An optical read head must hang from a carriage and hold its place to well under a micron while the carriage accelerates at 100 m/s². With the middle of the head's top face as datum, the head is 13 mm wide, 35 mm long and 10 mm high, weighs 12 g, and has M3 threads 9 mm either side along the travel; its 3.7 mm cable leaves one end, 5 mm below the top. Past that end, a groove 12.1 mm wide in the carriage has its floor 26 mm up, where two M4 screws come down at 24.5 and 38.5 mm; a shim, nominally 0.5 mm, goes between. A guide block stands 7 mm to one side of the centre line, a coil 8.5 mm to the other. Build 300 a year.

The piece is an L: a foot over the head and a solid post beyond it, milled from 6061 bar in two set-ups. At 12 mm wide it fits the groove, which sets the head in line with the travel, and clears both block and coil.

The post is 28 mm long. Under 12 g × 100 m/s² = 1.2 N, about 30 mm below its seat, it bends 1.2 × 30³ / (3 × 69,000 × 21,950) = 0.00001 mm, which doesn't matter.

Its top is 25.5 mm above the head and leaves 0.5 mm for the shim. It holds M4 threads 12 mm deep. The foot is 4 mm thick, with two 3.4 mm holes for the head's screws. The post reaches 2 mm below the foot, so the head butts against a step and sits square, while the cable still passes underneath.

The model, in build123d:

```python
"""Head bracket. The origin is over the middle of the read head, on the foot's underside."""

import math
from build123d import *

CLEAR = {2: 2.4, 3: 3.4, 4: 4.5, 5: 5.5, 6: 6.6, 8: 9}  # clearance holes by thread
PITCH = {2: 0.4, 3: 0.5, 4: 0.7, 5: 0.8, 6: 1}
LEAD_IN = 0.3
PLATE_T = 18
FLOOR_H = 18.5
RAIL_SEAT = 25
BLOCK_H = 28
SCALE_T = 0.2
UNDERSIDE = PLATE_T + RAIL_SEAT + BLOCK_H
HEAD_L = 35
HEAD_H = 10
HEAD_GAP = 0.8
HEAD_HOLES = 18
FOOT_T, POST_W, POST_L, POST_HOLES, POST_THREAD, POST_STEP = 4, 12, 28, 14, 12, 2  # the head butts against the step
GROOVE_DEEP = 2.5
SHIM_T = 0.5
HEAD_TOP = PLATE_T + FLOOR_H + SCALE_T + HEAD_GAP + HEAD_H - UNDERSIDE
POST_Y, POST_H = (HEAD_L + POST_L) / 2, GROOVE_DEEP - SHIM_T - HEAD_TOP


def both(value):
    return (-value, value)


def drill_depth(thread, depth):
    return depth + 3 * PITCH[thread]


def blind_hole(d, depth, core=None, core_depth=None, lead_in=0):
    """A drilled hole under z = 0, opened to d down to depth, with the drill's point."""
    r, c, deep = d / 2, (core or d) / 2, core_depth or depth
    mouth = [(r + lead_in, 0), (r, -lead_in)] if lead_in else [(r, 0)]
    step = [(r, -depth), (c, -depth)] if core else []
    with BuildPart() as hole:
        with BuildSketch(Plane.XZ):
            Polygon((0, 0), *mouth, *step, (c, -deep), (0, -deep - c / math.tan(math.radians(70))), align=None)
        revolve(axis=Axis.Z)
    return hole.part


def tapped(thread, depth):
    return blind_hole(thread, depth, thread - PITCH[thread], drill_depth(thread, depth))


ON_FLOOR, HANGING = (Align.CENTER, Align.CENTER, Align.MIN), (Align.CENTER, Align.CENTER, Align.MAX)

with BuildPart() as bracket:
    Box(POST_W, HEAD_L, FOOT_T, align=ON_FLOOR)
    with Locations((0, POST_Y, POST_H)):
        Box(POST_W, POST_L, POST_H + POST_STEP, align=HANGING)
    chamfer(bracket.edges().group_by(Axis.Z)[-1], LEAD_IN)
    with Locations([(0, y) for y in both(HEAD_HOLES / 2)]):
        Hole(CLEAR[3] / 2)
    with Locations([(0, POST_Y + y, POST_H) for y in both(POST_HOLES / 2)]):
        add(tapped(4, POST_THREAD), mode=Mode.SUBTRACT)

result = bracket.part
```
